- Sits on the servo motor that turns a robot's turret, and drives a large spur gear.
- Motor shaft: Ø22, from a shoulder 14 mm off the motor's face to its end at 44 mm. It has a 6 mm key, and an M8 end thread for a screw and a Ø28 washer.
- Mating gear: 88 teeth, module 2, 20° pressure angle, hardened. Its axis is 115 mm away, and its teeth lie 24 to 42 mm from the motor's face.
- Torque 9.55 N m continuous and 28 peak, in both directions, at up to about 4,000 rpm, in grease.
- The motor must come out with the pinion on it, through a Ø62 opening.
- 1,000 a year.

The centre distance settles the teeth: 2 × 115 / 2 − 88 = 27. The tips come to Ø58 and pass the Ø62 opening.

At 28 N m the teeth push with 28 / 0.027 = 1,040 N, which bends them at only about 75 MPa. Wear decides the material instead: the pitch line runs at 11 m/s and reverses all day. So the pinion is hobbed from 16MnCr5 and case-hardened, and its bore is ground afterwards to run true.

The teeth are 22.5 mm wide and overlap the gear by 2 mm or more at each side, so the axial position isn't critical. A plain Ø32 hub fills the last 8 mm to the shaft's shoulder, where teeth would never mesh. The other end stands 0.5 mm past the shaft, so that the end washer clamps the pinion and not the shaft. The keyway is broached right through.

The model, in CadQuery:

```python
"""Turn pinion. The motor's face is at z = 0, and its shaft points to -z."""

import math
import cadquery as cq


def polar(r, angle):
    return r * math.cos(math.radians(angle)), r * math.sin(math.radians(angle))


# the motor's shaft
shaft, shoulder, reach, key = 22, 14, 44, 6

module, teeth = 2, 27
BACKLASH = 0.06  # of the module, off each wheel
width = 22.5


def flank(module, teeth):
    """Radius and half angle of a 20 degree involute tooth, from its root to its tip."""
    pitch, involute = module * teeth / 2, lambda a: math.tan(a) - a
    base, root, tip = pitch * math.cos(math.radians(20)), pitch - 1.25 * module, pitch + module
    half = lambda r: math.degrees((math.pi / 2 - BACKLASH) / teeth + involute(math.radians(20)) - involute(math.acos(min(base / r, 1))))
    start = max(base, root)
    return [(r, half(r)) for r in (root, start, start + 0.4 * (tip - start), tip)]


keyway_top = shaft / 2 + 0.4 * key + 0.3

# against the shaft's shoulder, and half a millimetre past its end
tip_radius, top, end, inside = module * (teeth + 2) / 2, -shoulder, -reach - 0.5, shaft / 2
hub = inside + 5
chamfer, hub_chamfer = 0.3, 0.5

blank = (
    cq.Workplane("XZ")
    .polyline([
        (inside + chamfer, end),
        (tip_radius - chamfer, end),
        (tip_radius, end + chamfer),
        (tip_radius, end + width - chamfer),
        (tip_radius - chamfer, end + width),
        (hub, end + width),
        (hub, top - hub_chamfer),
        (hub - hub_chamfer, top),
        (inside + chamfer, top),
        (inside, top - chamfer),
        (inside, end + chamfer),
    ])
    .close()
    .revolve(360, (0, 0), (0, 1))
)

# Hobs the blank; a tooth stands on +x.
(root, a0), (start, a1), (middle, a2), (tip, a3) = flank(module, teeth)
step = 360 / teeth
gap = (
    cq.Workplane("XY", origin=(0, 0, end - 0.5))
    .moveTo(*polar(start, a1))
    .threePointArc(polar(middle, a2), polar(tip, a3))
    .lineTo(*polar(tip + module, step / 2))
    .lineTo(*polar(tip, step - a3))
    .threePointArc(polar(middle, step - a2), polar(start, step - a1))
    .lineTo(*polar(root, step - a0))
    .lineTo(*polar(root, a0))
    .close()
    .extrude(width + 1)
)
gaps = (
    cq.Workplane("XY")
    .polarArray(0, 0, 360, teeth)
    .eachpoint(lambda loc: gap.val().moved(loc))
)

keyway = (
    cq.Workplane("XY")
    .center(keyway_top / 2, 0)
    .rect(keyway_top, key)
    .extrude(-50)
)

result = blank.cut(gaps).cut(keyway)
```
